Design the last bone of the three long fingers of a teaching hand: what it touches with, and what pupils look at most. Three go into each hand, 3,000 a year.

Origin on the tip joint's axis, x toward the free end, y toward the palm. The middle bone ends there in a half-lap of 5.5 mm radius, 1.3 thick, on the thumb side of a shared 3 mm plane. It is full thickness beyond 6 mm from the axis. It turns on a brass bush, 2.25 long with a 2.6 hole, that must be clamped to your part from the thumb side; there, nothing may stand out on the other face.

A link folds the tip by 63°. Its M2.5 pin is 11 mm from the axis at 61°, and a 4 mm spacer on the thumb-side face carries its bush.

The free end should reach 25 to 30 mm. It lifts 30 g, and meets about 13 N when blocked at full curl.

Nothing may stand out on the joint's far face, so the pivot is a self-clinching stud pressed flush into the lap. That is why this half of the joint is the thicker one, 1.7 mm. The stud's 2.5 mm hole sits in the middle of the 5.5 mm radius end. The lap's pocket has a radius of 6 mm, half a millimetre clear of the other bone, and a 0.38 root radius.

The blank is laser-cut from 3.04 mm 6061-T6. Lap, stud hole and thread are then made in one set-up, and the piece is anodised before the stud goes in.

The link's pin screws into an M2.5 thread through the full plate, almost seven turns, in a pad of 3.2 mm radius. The screw's end stands out 0.7 mm; a nut would stand out further.

The round end has a 2.5 mm radius centred at 24.5, so the tip reaches 27 mm. Behind it the back rises through a shallow hollow to a crown, like a nail. A small hollow separates pad and joint.

The model, in build123d:

```python
"""Fingertip."""

import math
from build123d import *

PLATE = 3.04  # thickness of the blank
STUD_D = 2.5
TIP_L = 24.5
PAD_ARM = (11, 61)
LAP_R = 5.5
PAD_R = 3.2
END_R = 2.5
LAP_ROOM = 6
LAP_ROOT_R = 0.38
TIP_LAP = 1.7
UP = (Align.CENTER, Align.CENTER, Align.MIN)


def polar(radius, angle):
    return Vector(radius * math.cos(math.radians(angle)), radius * math.sin(math.radians(angle)))


def heading(v):
    return math.degrees(math.atan2(v.Y, v.X))


def tangent_outline(circles):
    """A face bounded by arcs (centre, radius) and the tangents between them, anticlockwise; a negative radius is a hollow."""
    rings = [(Vector(centre), radius) for centre, radius in circles]
    pairs = list(zip(rings, rings[1:] + rings[:1]))
    normals = [heading(b - a) - math.degrees(math.acos((ra - rb) / (b - a).length)) for (a, ra), (b, rb) in pairs]
    with BuildSketch(mode=Mode.PRIVATE) as sketch:
        with BuildLine():
            for k, ((a, ra), (b, rb)) in enumerate(pairs):
                come, go = normals[k - 1], normals[k]
                sweep = (go - come) % math.copysign(360, ra)
                ThreePointArc(a + polar(ra, come), a + polar(ra, come + sweep / 2), a + polar(ra, go))
                Line(a + polar(ra, go), b + polar(rb, go))
        make_face()
    return sketch.sketch


def lap_room():
    """What a half-lap takes away, with the radius that it leaves at its root."""
    with BuildPart(mode=Mode.PRIVATE) as room:
        Cylinder(LAP_ROOM, PLATE, align=UP)
        fillet(room.edges().filter_by(GeomType.CIRCLE), LAP_ROOT_R)
    return room.part


length = TIP_L

pad, room = polar(*PAD_ARM), lap_room()
outline = [((0, 0), LAP_R), ((length - 9, -0.5), 4), ((length - 2, -8.5), -6), ((length, 0), END_R), (pad, PAD_R), ((0.5, 7.5), -2)]
with BuildPart() as tip:
    extrude(tangent_outline(outline), amount=PLATE)
    with Locations((0, 0, TIP_LAP)):
        add(room, mode=Mode.SUBTRACT)
    Hole(STUD_D / 2)
    with Locations(pad):
        Hole(2.5 / 2)  # M2.5

result = tip.part
```
